Crop spray is broken into droplets by a spinning disc under a drone's lance, and that disc is wanted. It hangs level from a motor shaft: an 8 mm spigot, 4 mm long, below a 28 mm shoulder, with two M3 threads 9 mm either side of the axis. Liquid falls onto its upper face 22 mm from the axis, at up to 12 L/min. The motor's case above is 74 mm across and 4 mm away; droplets must leave clear of it. The motor gives 0.32 N m steadily and can reach 15,000 rpm, though spraying at full flow needs only 9,000. Pesticides and fertiliser wet it all day, and it is taken off for cleaning. Demand is 600 a year.

Torque limits the diameter and the case sets its minimum. At 80 mm the rim stands 3 mm outside the case, and full flow at 9,000 rpm takes 0.2 kg/s x 942 x 0.040² = 0.30 N m, 6% under the motor's steady 0.32. A disc of 86 mm stands 6 mm outside the case, but takes 0.2 x 942 x 0.043² = 0.35 N m, 9% over, and holds full flow only to about 8,200 rpm.

Acetal is light, machines cleanly and stands up to most spray chemicals. The disc is turned 5 mm thick, then its grooves are milled. At 15,000 rpm the spin stress at the bore is about 5 MPa before the screw holes raise it, far below what acetal bears.

Eighteen radial grooves, 3 mm wide and 2 mm deep, start 16.5 mm from the axis, inside the place where the liquid lands. They carry it round with the disc and deliver it evenly to the rim. The bore is 8.1 mm and centres on the spigot; two M3 screws drive the disc and free it for cleaning.

The model, in CadQuery:

```python
"""Atomiser disc."""

import cadquery as cq

CLEARANCE = {3: 3.4, 4: 4.5, 5: 5.5, 6: 6.6, 8: 9}
DISC_D = 80
DISC_T = 5
DISC_GROOVES = 18
DISC_SHAFT = 8
DISC_SCREW_R = 9

GROOVE_START, GROOVE_W, GROOVE_DEPTH = 18, 3, 2

disc = (
    cq.Workplane("XY")
    .circle(DISC_D / 2)
    .circle((DISC_SHAFT + 0.1) / 2)
    .extrude(DISC_T)
    .faces(">Z")
    .workplane(origin=(0, 0, DISC_T))
    .polarArray(DISC_D / 2, 0, 360, DISC_GROOVES)
    .slot2D(DISC_D - 2 * GROOVE_START + GROOVE_W, GROOVE_W)
    .cutBlind(-GROOVE_DEPTH)
    .pushPoints([(DISC_SCREW_R, 0), (-DISC_SCREW_R, 0)])
    .hole(CLEARANCE[3])
)

result = disc
```
